- Keeps rain out of a field cart's battery and electronics box, under a flat, removable lid.
- Datum: the box's centre and the top of its rim. The rim is flat on all four sides and measures 550 x 552 mm outside.
- Along the 550 mm sides the rim reaches inward to 247 mm from the centre, with a bend that leaves it flat from 253 mm outward. On the other two sides it reaches inward to 246 mm.
- 18 round nuts, 8.7 mm across and 2 mm high, stand on the rim. Twelve are at 264 mm from the centre on the long lips, every 100 mm from -250 to 250. Six are at 259 mm on the end lips, at -130, 0 and 130.
- The lid lands on the nuts. It is opened whenever the battery comes out, and slides off sideways.
- 20 a year.

Since the lid stops on the nuts, the gap is always 2 mm. Closed-cell foam 3 mm thick is then squeezed by a third, whatever torque the screws get, and the foam itself takes up no water.

It is one frame, 549 x 552 mm with a 492 x 494 mm opening, so no joint can leak. At 20 a year it is laser cut from sheet, without a die. It is glued to the rim, because a lid that slides off would drag a loose gasket along.

The nuts pass through 9.5 mm holes, 0.4 mm clear all round, so foam isn't trapped under the lid's stops. On the long lips about 6 mm of foam on flat metal remains between holes and box. On the end lips 8 mm remains inside the holes. Those end screws open into the box, so they need seals under their heads.

The model, in build123d:

```python
"""Lid gasket. Closed-cell foam, glued to the lips. The lid's nuts stand in its holes, and stop the lid when it is squeezed by a third."""

from build123d import *

RING = 320
SPACER_L = 45
FOAM_T = 3
BOX_L = 2 * (RING - SPACER_L)
BOX_W = 500
BOX_T = 3
BOX_LIP = 26
GASKET_HOLE = 9.5
END_LIP_X = BOX_L / 2 - BOX_T - BOX_LIP / 2
LID_SCREWS, END_LIP_YS = [(x, s * (BOX_W / 2 + 14)) for x in range(-250, 251, 100) for s in (1, -1)], (-130, 0, 130)
END_LID_SCREWS = [(s * END_LIP_X, y) for s in (1, -1) for y in END_LIP_YS]

with BuildPart() as gasket:
    with BuildSketch():
        Rectangle(BOX_L - 1, BOX_W + 2 * BOX_LIP)
        RectangleRounded(2 * END_LIP_X - BOX_LIP, BOX_W - 2 * BOX_T, 5, mode=Mode.SUBTRACT)
        with Locations(*LID_SCREWS, *END_LID_SCREWS):
            Circle(GASKET_HOLE / 2, mode=Mode.SUBTRACT)
    extrude(amount=FOAM_T)

result = gasket.part
```
